Displacement piston for an air-cushion pipette. The datum is the shoulder of the drive shaft with the piston at zero; distances run downward from it.

1. Displaces 1000 µL in 14.1 mm of upward travel. It also goes 2 mm below zero, and the stops lie 0.45 mm beyond each end.
2. Mounts on an M3 stud 6 mm long, below a 5.5 mm hexagon shoulder that a spanner can hold.
3. Slides through a soft seal ring, made to suit its diameter, between 19.8 and 23 mm. Drag is about 6 N. The seal must always be on the full diameter.
4. Moves in a chamber 10 mm across at its narrowest, with its floor at 43.1 mm.
5. The seal is pushed on over the free end. No tool may grip the sealing surface.
6. Meets sample vapour and, by mishap, liquid.
7. 10,000 a year.

The volume fixes the diameter: 1000 µL over 14.1 mm needs 70.9 mm², which is 9.5 mm. That leaves 0.25 mm a side in the narrowest part of the chamber.

The length has a narrow window. At the top stop the full diameter must still reach 37.6 mm below the shoulder; at the bottom stop the end must stay above 40.65 mm. I take 40 mm, including a 1 mm lead-in that spares the seal. The end then clears the floor by 0.65 mm.

Stainless steel 316 stands water, ethanol and their vapour. Fumes of hydrochloric acid pit it, and so does bleach that is left on; pits would wear the seal and let it leak. The fumes reach the piston in ordinary work, so after any work with this acid, and at once after a spill, it must be rinsed with water and dried. The piston is turned, then ground and polished, since the seal runs on this surface.

The dry end is tapped M3, 7 mm deep, for the 6 mm stud. A hexagon socket in the wet end takes a 2.5 mm key, so the piston is tightened without touching its outside. About 25 mm of solid steel separates the two holes, so no air leaks through.

CAD program (CadQuery, mm):

```python
"""Piston. z = 0 is its wet end."""

import math
import cadquery as cq

PISTON_D = 9.5
PISTON_L = 40
PISTON_THREAD = 3
PISTON_TAP = 7
HEX_AF, HEX_DEPTH, HEX_DRILL_DEPTH = 2.55, 2.5, 3.5  # a 2.5 key tightens the piston from its wet end


def turned(*outline):
    """A round piece about z, from its (radius, z) outline."""
    return cq.Workplane("XZ").polyline(outline).close().revolve(360, (0, 0, 0), (0, 1, 0))


PISTON_LEAD, TAP_DRILL, TAP_DRILL_DEPTH = 1, 2.5, 9.5

r, floor, point = PISTON_D / 2, PISTON_L - TAP_DRILL_DEPTH, TAP_DRILL / 2 / math.tan(math.radians(59))
piston = turned(
    (0, HEX_DRILL_DEPTH + point),
    (TAP_DRILL / 2, HEX_DRILL_DEPTH),
    (TAP_DRILL / 2, 0),
    (r - 0.4, 0),
    (r, PISTON_LEAD),
    (r, PISTON_L - 0.3),
    (r - 0.3, PISTON_L),
    (PISTON_THREAD / 2, PISTON_L),
    (PISTON_THREAD / 2, PISTON_L - PISTON_TAP),
    (TAP_DRILL / 2, PISTON_L - PISTON_TAP),
    (TAP_DRILL / 2, floor),
    (0, floor - point),
)
hex_socket = cq.Workplane("XY").polygon(6, HEX_AF / math.cos(math.radians(30))).extrude(HEX_DEPTH)

result = piston.cut(hex_socket)
```
